This plate bolts flat to a robot's hull wall and carries the inner bearings of two parallel shafts, the track sprocket's and the drive's. Its sprocket end overhangs the wall, whose rear edge passes 60 mm from the sprocket axis, so the plate's back is open there. The same piece must serve left and right.

Datum: sprocket axis, x toward the drive shaft, heights from the wall.
- Shafts at x = 0 and 192. Bearings 25 × 47 × 12, outer faces at height 15, outer rings pressed.
- The sprocket shaft is pressed into its bearing on the bench. The inner ring, 32 mm outside, must be backed from behind. A thin snap-in plug closes that access.
- At x = 192 a 40 mm spigot enters 2.5 mm from the wall side. Four M8 screws pass on an 85 mm circle, at 45 degrees to x.
- M10 wall bolts at (90, 0) and (125, 45), or (125, −45) on the other side.
- Three 20 mm pillars at (110, ±30) and (234, 0), held by M8 cap screws from behind, must align with the bearings.
- A rubbing strip on the upper edge: M4 at x = 85 and 175.
- Load: 1.5 kN at the sprocket bearing, in the plate's plane.
- 120 a year.

The bearings and screw heads set the thickness. A 12 mm bearing needs a shoulder behind it, and the pillar screws' heads sink 8.5 mm, so I take 15 mm plate of 6061-T6. Strength is no issue: 1,500 N × 90 mm on a section 116 mm deep gives about 4 MPa.

The outline is a round-ended bar, 320 × 116 mm, cut by laser. Both bearing seats and the three pillar pilots, 3 mm deep, are then bored in one set-up, because they decide whether the far bearings line up. The seats are 46.98 mm for a press fit.

Behind the drive bearing a 40 mm hole takes the spigot. Behind the sprocket bearing a 35 mm hole lets an anvil reach the 32 mm inner ring, and a 1.2 mm ledge holds the plug.

To make one piece fit both sides, I tap all three M10 holes and put M4 holes in both long edges. Each side leaves some unused, which costs less than a second part number.

The part in FreeCAD (millimetres):

```python
"""Tail arm."""

import math
import FreeCAD as App
import Part
from FreeCAD import Vector

CASE_R = 58
CASE_NOSE = 12
WEAR_AT = 130
WEAR_SCREWS = 90
GEAR_MODULE = 2
GEAR_TEETH = 48
GEAR_STEP = GEAR_MODULE * GEAR_TEETH
CASE_PLATE_T = 15
PILLARS, PILLAR_D, PILLAR_PILOT, PILLAR_SINK = ((110, 30), (110, -30), (234, 0)), 20, 3, 8.5
GEARBOX_PCD = 85
PAD_SPIGOT = 40
ARM_BOLTS = ((90, 0), (125, 45))
ANVIL_HOLE, ANVIL_LEDGE = 35, 1.2  # behind the sprocket's inner bearing: an anvil backs its inner ring while the shaft is pressed in
PITCH = {3: 0.5, 4: 0.7, 5: 0.8, 6: 1, 8: 1.25, 10: 1.5, 12: 1.75}
CLEAR = {3: 3.4, 4: 4.5, 5: 5.5, 6: 6.6, 8: 9, 10: 11, 12: 13}
CASE_SEAT = 46.98


def polar(radius, angle, centre=(0, 0)):
    return centre[0] + radius * math.cos(math.radians(angle)), centre[1] + radius * math.sin(math.radians(angle))


def tapped(d, depth):
    """What a blind tapped hole takes away under z = 0: the thread, the core hole and the drill's point."""
    core, floor = round(d - PITCH[d] + 0.01, 1), depth + 2 * PITCH[d]
    thread = Part.makeCylinder(d / 2, depth, Vector(0, 0, -depth))
    drilled = Part.makeCylinder(core / 2, floor, Vector(0, 0, -floor))
    point = Part.makeCone(core / 2, 0, 0.3 * core, Vector(0, 0, -floor), Vector(0, 0, -1))
    return thread.multiFuse([drilled, point])


def facing(origin, way):
    return App.Placement(Vector(*origin), App.Rotation(Vector(0, 0, 1), Vector(*way)))


GEARBOX_BOLTS = [45 + 90 * k for k in range(4)]
ARM_HOLES = [*ARM_BOLTS, (ARM_BOLTS[1][0], -ARM_BOLTS[1][1])]  # the third serves on the robot's other side
CASE_END = 2 * GEAR_STEP + CASE_NOSE
WEAR_HOLES = [facing((WEAR_AT + k * WEAR_SCREWS / 2, edge * CASE_R, CASE_PLATE_T / 2), (0, edge, 0)) for k in (-1, 1) for edge in (-1, 1)]  # both edges, for either side


def pillar_seats():
    """What a plate's pilots for the pillars take away under z = 0, and the screws' counterbores from its other face."""
    pilot = Part.makeCylinder(PILLAR_D / 2, PILLAR_PILOT, Vector(0, 0, -PILLAR_PILOT))
    screw = Part.makeCylinder(CLEAR[8] / 2, CASE_PLATE_T, Vector(0, 0, -CASE_PLATE_T))
    head = Part.makeCylinder(14 / 2, PILLAR_SINK, Vector(0, 0, -CASE_PLATE_T))
    seat = pilot.multiFuse([screw, head])
    return [seat.translated(Vector(*at, 0)) for at in PILLARS]


def hole(radius, at, floor=0):
    """What a hole from the plate's top face down to z = floor takes away."""
    return Part.makeCylinder(radius, CASE_PLATE_T - floor, Vector(*at, floor))


case = Part.Wire([
    Part.Arc(Vector(0, CASE_R, 0), Vector(-CASE_R, 0, 0), Vector(0, -CASE_R, 0)).toShape(),
    Part.LineSegment(Vector(0, -CASE_R, 0), Vector(CASE_END, -CASE_R, 0)).toShape(),
    Part.Arc(Vector(CASE_END, -CASE_R, 0), Vector(CASE_END + CASE_R, 0, 0), Vector(CASE_END, CASE_R, 0)).toShape(),
    Part.LineSegment(Vector(CASE_END, CASE_R, 0), Vector(0, CASE_R, 0)).toShape(),
])
arm = Part.Face(case).extrude(Vector(0, 0, CASE_PLATE_T))

cuts = [
    hole(CASE_SEAT / 2, (0, 0), CASE_PLATE_T - 12),
    hole(PAD_SPIGOT / 2, (0, 0), ANVIL_LEDGE),
    hole(ANVIL_HOLE / 2, (0, 0)),
]
cuts += [seat.translated(Vector(0, 0, CASE_PLATE_T)) for seat in pillar_seats()]
cuts += [
    hole(CASE_SEAT / 2, (2 * GEAR_STEP, 0), CASE_PLATE_T - 12),
    hole(PAD_SPIGOT / 2, (2 * GEAR_STEP, 0)),
]
cuts += [hole(CLEAR[8] / 2, polar(GEARBOX_PCD / 2, a, (2 * GEAR_STEP, 0))) for a in GEARBOX_BOLTS]
cuts += [hole(5, at) for at in ARM_HOLES]  # M10
cuts += [tapped(4, 9).transformed(place.toMatrix()) for place in WEAR_HOLES]

for tool in cuts:
    arm = arm.cut(tool)

result = arm.removeSplitter()
Part.show(result)
```
